Four of these hold a parts washer above a garage floor and tie its tank to a lower shelf; together they are rated at 200 kg, but on an uneven floor two may carry it all, about 980 N each. Heights count from the floor, and distances from the vertical outer corner that the tank's bracket and the shelf share: the plate under the tank lies at 609 mm, the bracket has 7 mm holes on both faces at 16.5 and 56.5 mm, 584 mm up, and the shelf has one on both faces at 36.5 mm, 266 mm up. Yearly demand is 12,000, for wet floors and daily use.

An open angle suits this leg: it wraps the corner of bracket and shelf from outside, and leaves the nuts within reach. It is 2 mm DC01, blanked and pierced in a die, which 12,000 a year pay for, then bent and powder-coated.

The faces are 77 mm wide, which puts the two upper screws 18.5 mm from either edge. At that row four 7 mm holes leave about 245 mm² of steel, so 980 N gives 4 MPa.

The lower ends turn in as 18 mm flanges. They put about 1,700 mm² on the floor, a pressure of 0.6 MPa; the bare edge of the angle, about 300 mm², would press with 3 MPa. The flanges are mitred and the corner is relieved, so that the bends do not collide.

Both faces have the same three holes, so one shape fits every corner.

The model, in OpenSCAD:

```openscad
// Leg. The origin is its own outer corner at the floor, 2 mm outside the corner of bracket and shelf in both x and y.

$fn = 96;
eps = 0.01;

THICK = 2;
M6_CLEAR = 7;
FLOOR_Z = 611;
LEG_FACE = 77;
FOOT = 18;
BOLT_PITCH = 40;
BOLT_DROP = 25;
LEG_H = FLOOR_Z - THICK;
BOLTS = [(LEG_FACE - BOLT_PITCH) / 2, (LEG_FACE + BOLT_PITCH) / 2];
SHELF_Z = 279;
SHELF_H = 26;
LEG_HOLES = concat(
    [for (s = BOLTS) [s, LEG_H - BOLT_DROP]],
    [[LEG_FACE / 2, SHELF_Z - SHELF_H / 2]]
);

t = THICK;
relief = 3 * THICK;
toe = [
    [relief, relief - 1],
    [LEG_FACE, relief - 1],
    [LEG_FACE - 8, FOOT],
    [FOOT + 1, FOOT]
];

function arc(centre, r, from, to, n = $fn / 4) =
    [for (i = [0:n]) let (a = from + (to - from) * i / n) centre + r * [cos(a), sin(a)]];

// Section of a sheet with a square bend, its outer faces on the axes.
module strip(width, height) {
    centre = [2 * t, 2 * t];
    polygon(concat(
        [[width, 0], [width, t]],
        arc(centre, t, 270, 180),
        [[t, height], [0, height]],
        arc(centre, 2 * t, 180, 270)
    ));
}

// The children on the y = 0 face of the corner angle, and again on the x = 0 face.
module both_faces() {
    children();
    rotate([0, 0, 90]) mirror([0, 1, 0]) children();
}

// Flange bent in under one face, widened into a toe.
module foot() {
    translate([relief, 0, 0])
        rotate([90, 0, 90])
            linear_extrude(LEG_FACE - relief) strip(relief - 1, relief);
    linear_extrude(t) polygon(toe);
}

// Rounds the free top corner of one face.
module corner_cut() {
    translate([LEG_FACE - t, t + eps, LEG_H - t])
        rotate([90, 0, 0])
            linear_extrude(t + 2 * eps)
                difference() {
                    square(t + eps);
                    circle(t);
                }
}

// Screw holes through one face.
module screw_holes() {
    for (hole = LEG_HOLES)
        translate([hole[0], t + eps, hole[1]])
            rotate([90, 0, 0])
                cylinder(h = t + 2 * eps, r = M6_CLEAR / 2);
}

difference() {
    union() {
        translate([0, 0, relief])
            linear_extrude(LEG_H - relief) strip(LEG_FACE, LEG_FACE);
        both_faces() foot();
    }
    both_faces() {
        corner_cut();
        screw_holes();
    }
}
```
